Datum for everything here is the hinge axis, horizontal along the top of a battery opening in a toy aircraft's flank. x runs along it, from the craft's centre plane.

The opening spans x = -22.7 to 14.4 mm; its sill is 10.6 mm below the axis. Just behind the outer wall, jambs leave x = -22.4 to 14.1 for the door. Pin pockets in them, 1.6 mm wide, reach x = -23.9 and 15.6, and a roof closes them 0.8 mm above the axis. The sill has a catch hole from x = -19.4 to -16.6, between 1.7 mm behind the axis and 0.2 mm in front. A stop stands 0.65 mm behind the axis at x = -14.7 to -14.1, up to 7.1 mm below it. The hull hangs over the open door: at x = -14, 4 mm out from the axis, its underside is 1.8 mm above the axis.

The 18 g cell ends 1.5 mm behind the axis, is 25 mm wide about x = 0, and lies 1.6 to 10.1 mm below. The door must hold it in a knock, swing out 90 degrees, and open with a fingernail at 3 to 4 N, without tools or loose pieces. We build 100,000 craft a year.

No tools and no loose pieces means that hinge and latch belong to the door itself. ABS is springy enough for the latch and matches a moulded case.

The panel is 36.1 mm wide and 1.2 mm thick. A 1.4 mm rod runs along its top edge and ends in two 1.5 mm pins.

At the lower edge a slit frees a beam 19 mm long and 2.9 mm high. Its tooth reaches 0.7 mm into the sill's hole. Lifting it by that much takes 3 to 4 N (3EI/L³ with a width of 2 to 2.4 mm) and strains the root by about 1%, which ABS stands many times. The tooth has a sloped back, so the door clicks shut, and a square front that holds. A recess in the beam takes the fingernail.

Two ribs, 0.5 mm high, stand on the inner face at x = ±8, above the slit. The cell hits these and not the beam, so a knock doesn't work the latch.

The part in OpenSCAD (millimetres):

```openscad
// Battery door, about its hinge axis: x along it, y upward, z outward. FLOOR (the sill) and DOOR_AXIS are places in the craft.

$fn = 96;
eps = 0.01;

SKIN = 0.9;  // wall of the craft's moulded case
BELLY_DEPTH = 28.7;
FLOOR = SKIN - BELLY_DEPTH;
DOOR_AXIS = [29.5, -17.2];
DOOR_SIDES = [-22.2, 13.9];
DOOR_T = 1.2;
DOOR_PIN_D = 1.4;
DOOR_PIN_LONG = 1.5;
DOOR_PIN_CHAMFER = 0.2;
DOOR_RIBS = [-8, 8];
DOOR_RIB_H = 0.5;
LATCH_ROOT = 0;  // it lets go at about 3 N
LATCH_TOOTH = [-19, -17];
LATCH_BEAM = 2.9;
LATCH_T = 2.4;
LATCH_CATCH = 0.7;
LATCH_GAP = 1.3;
LATCH_TIP_T = 2;
LATCH_PAD = [-14, 12];
LATCH_PAD_H = 6.4;

low = FLOOR + 0.2 - DOOR_AXIS[1];
back = -DOOR_T / 2;
left = DOOR_SIDES[0];
right = DOOR_SIDES[1];
tip = LATCH_TOOTH[0];
heel = LATCH_TOOTH[1];

function about(middle, size) = [middle - size / 2, middle + size / 2];

// A straight block: it spans xs and ys, from the door's back outward.
module block(xs, ys, thick) {
    translate([xs[0], ys[0], back])
        cube([xs[1] - xs[0], ys[1] - ys[0], thick]);
}

// A rib or pad with draft: it spans xs and ys at its start, and narrows toward its end, up or down.
module drafted(xs, ys, start, end, taper) {
    size = [xs[1] - xs[0], ys[1] - ys[0]];
    height = abs(end - start);
    inset = height * tan(taper);
    translate([(xs[0] + xs[1]) / 2, (ys[0] + ys[1]) / 2, start])
        mirror([0, 0, end < start ? 1 : 0])
            linear_extrude(height, scale = [1 - 2 * inset / size[0], 1 - 2 * inset / size[1]])
                square(size, center = true);
}

module slit() {
    r = LATCH_GAP / 2;
    middle = low + LATCH_BEAM + r;
    translate([0, 0, back - eps])
        linear_extrude(LATCH_T + 2 * eps) {
            hull()
                for (x = [tip - 1 + r, LATCH_ROOT - r])
                    translate([x, middle])
                        circle(r);
            translate([tip - 1, low - eps])
                square([1, LATCH_BEAM + r + eps]);
        }
}

module pin() {
    long = right - left + 2 * DOOR_PIN_LONG;
    translate([left - DOOR_PIN_LONG, 0, 0])
        rotate([0, 90, 0])
            hull() {
                cylinder(h = long, r = DOOR_PIN_D / 2 - DOOR_PIN_CHAMFER);
                translate([0, 0, DOOR_PIN_CHAMFER])
                    cylinder(h = long - 2 * DOOR_PIN_CHAMFER, r = DOOR_PIN_D / 2);
            }
}

module tooth() {
    point = low - 0.2 - LATCH_CATCH;
    translate([tip, 0, 0])
        rotate([90, 0, 90])
            linear_extrude(heel - tip)
                polygon([[point, 0], [point, -0.3], [low, -1.6], [low + 1, -1.6], [low + 1, 0]]);
}

difference() {
    union() {
        difference() {
            union() {
                block(DOOR_SIDES, [low, 0], DOOR_T);
                block([tip, LATCH_ROOT], [low, low + LATCH_BEAM], LATCH_TIP_T);  // the latch's beam
                block(LATCH_PAD, [low, low + LATCH_PAD_H], LATCH_T);  // this pad stiffens it, and stops the open door on the hull
            }
            slit();  // a slit frees the beam
        }
        pin();
        tooth();  // the tooth, beside the cell's way: a lead-in behind, a square catch in front
    }
    drafted([tip + 0.7, heel + 4], about(low + LATCH_BEAM / 2, 1.1), back + LATCH_T + eps, back + DOOR_T, 3);  // for the fingernail
}
for (x = DOOR_RIBS)  // the cell meets these, and not the beam
    drafted(about(x, 1), [low + LATCH_BEAM + LATCH_GAP + 0.3, -DOOR_PIN_D], back, back - DOOR_RIB_H, 5);
```
